Please design the holder that keeps the battery under a small FPV aircraft. It is also what the aircraft lands on.

Datum is the frame's underside at its centre, x along the aircraft. There are M2 threads at (0, ±6.5). Slots in the frame run from |y| = 12.2 to 16.8 across your full length, with solid frame outside them to |y| = 19. The pack slides through along x. It is 18 mm wide and 13 mm high, each 0.5 over or under, and weighs 40 g. Two sponge strips, 5 mm high, are stuck to the frame from |x| = 6 to 14. They must be squeezed by 1.4 mm on the thinnest pack and 2.4 on the thickest, and then press it down with up to 21 N. Pushing the pack in drags with up to 27 N. We'll make 150 a year.

The sponge sets the height. A 12.5 mm pack plus 5 mm of strip less 1.4 puts the floor 16.1 mm below the frame; a 1.4 mm floor makes 17.5 overall. Length is 11 mm, to fit between the strips.

I print it in PA12 on its edge, so each layer runs round the pack. Inner walls 19 mm apart guide the widest pack, and outer walls carry landings past it. The floor sees roughly 21 x 19 / 8 = 50 N·mm, or 14 MPa in the middle, and about 16 where the key holes narrow it.

The outer walls would meet the frame right at its slots, so the top bar flares to 38 mm and bears on the solid part beyond them. Two countersunk screws go up through the 2.4 mm bar, their heads sunk clear of the pack, and 5 mm holes in the floor let the key through. The mouth is chamfered to lead the pack in.

CAD program (OpenSCAD, mm):

```openscad
// Battery loop, as it hangs: z = 0 is the underside of its floor, and the frame's underside is at z = PLATE_Z.

$fn = 96;

M2_CLEAR = 2.2;
FLAT_HEAD_D = 4.5;
PLATE_Z = 17.5;
LOOP_SCREWS = [[0, -6.5], [0, 6.5]];  // the battery loop's own two screws, in press nuts
LEAD_IN = 0.3;
PACK_W = 18;
PACK_SPREAD = 0.5;
LOOP_L = 11;
LOOP_W = 28.4;
LOOP_WALL = 1.2;
LOOP_FLOOR = 1.4;
LOOP_R = 2.5;
LOOP_BAR_W = 38;
LOOP_BAR_T = 2.4;
LOOP_GUSSET = 5;
LOOP_TIP = 1.8;
LOOP_ROOM_W = PACK_W + 2 * PACK_SPREAD;  // two inner walls keep the pack square
LOOP_ROOM_R = 1;
LOOP_SCREW_SINK = 0.4;
LOOP_ACCESS_D = 5;

room_h = PLATE_Z - LOOP_BAR_T - LOOP_FLOOR;
cell_w = (LOOP_W - LOOP_ROOM_W) / 2 - 2 * LOOP_WALL;
eps = 0.01;

// Puts its child at the centre of each corner radius of the room
module room_corners() {
    for (y = [-1, 1], z = [-1, 1])
        translate([y * (LOOP_ROOM_W / 2 - LOOP_ROOM_R),
                   LOOP_FLOOR + room_h / 2 + z * (room_h / 2 - LOOP_ROOM_R)])
            children();
}

module outline() {
    hull() {
        for (side = [-1, 1])
            translate([side * (LOOP_W / 2 - LOOP_R), LOOP_R])
                circle(LOOP_R);
        translate([-LOOP_W / 2, LOOP_R])
            square([LOOP_W, PLATE_Z - LOOP_R]);
    }
    polygon([
        [LOOP_W / 2, PLATE_Z - LOOP_GUSSET],
        [LOOP_BAR_W / 2, PLATE_Z - LOOP_TIP],
        [LOOP_BAR_W / 2, PLATE_Z],
        [-LOOP_BAR_W / 2, PLATE_Z],
        [-LOOP_BAR_W / 2, PLATE_Z - LOOP_TIP],
        [-LOOP_W / 2, PLATE_Z - LOOP_GUSSET]
    ]);
}

module section() {
    difference() {
        outline();
        hull()
            room_corners()
                circle(LOOP_ROOM_R);
        // the double walls take a landing past the pack
        for (side = [-1, 1])
            translate([side * (LOOP_W / 2 - LOOP_WALL - cell_w / 2), 0])
                hull()
                    for (z = [LOOP_FLOOR + cell_w / 2, LOOP_FLOOR + room_h - cell_w / 2])
                        translate([0, z])
                            circle(d = cell_w);
    }
}

// Chamfer around the mouth of the room, at the +x end
module lead_in() {
    rotate([90, 0, 90])
        translate([0, 0, LOOP_L / 2 - LEAD_IN - eps])
            hull()
                room_corners()
                    cylinder(h = LEAD_IN + 2 * eps,
                             r1 = LOOP_ROOM_R - eps,
                             r2 = LOOP_ROOM_R + LEAD_IN + eps);
}

// Screwdriver holes through the floor; they stop at its top under the room's corner radii
module access_holes() {
    flat_w = LOOP_ROOM_W - 2 * LOOP_ROOM_R + 2 * eps;
    for (p = LOOP_SCREWS)
        translate([p[0], p[1], -eps])
            cylinder(h = LOOP_FLOOR + eps, d = LOOP_ACCESS_D);
    intersection() {
        for (p = LOOP_SCREWS)
            translate([p[0], p[1], -eps])
                cylinder(h = LOOP_FLOOR + 2 * eps, d = LOOP_ACCESS_D);
        translate([-LOOP_L / 2, -flat_w / 2, -1])
            cube([LOOP_L, flat_w, LOOP_FLOOR + 2]);
    }
}

// Screw hole up through the bar, countersunk from below, with the head's way in cleared under it
module screw_hole() {
    hole_r = M2_CLEAR / 2;
    sink_r = FLAT_HEAD_D / 2 + LOOP_SCREW_SINK;
    rotate_extrude()
        polygon([
            [0, -LOOP_BAR_T],
            [sink_r, -LOOP_BAR_T],
            [sink_r, 0],
            [hole_r, sink_r - hole_r],
            [hole_r, LOOP_BAR_T + eps],
            [0, LOOP_BAR_T + eps]
        ]);
}

difference() {
    rotate([90, 0, 90])
        linear_extrude(height = LOOP_L, center = true)
            section();

    lead_in();
    mirror([1, 0, 0])
        lead_in();

    access_holes();
    for (p = LOOP_SCREWS)
        translate([p[0], p[1], PLATE_Z - LOOP_BAR_T])
            screw_hole();
}
```
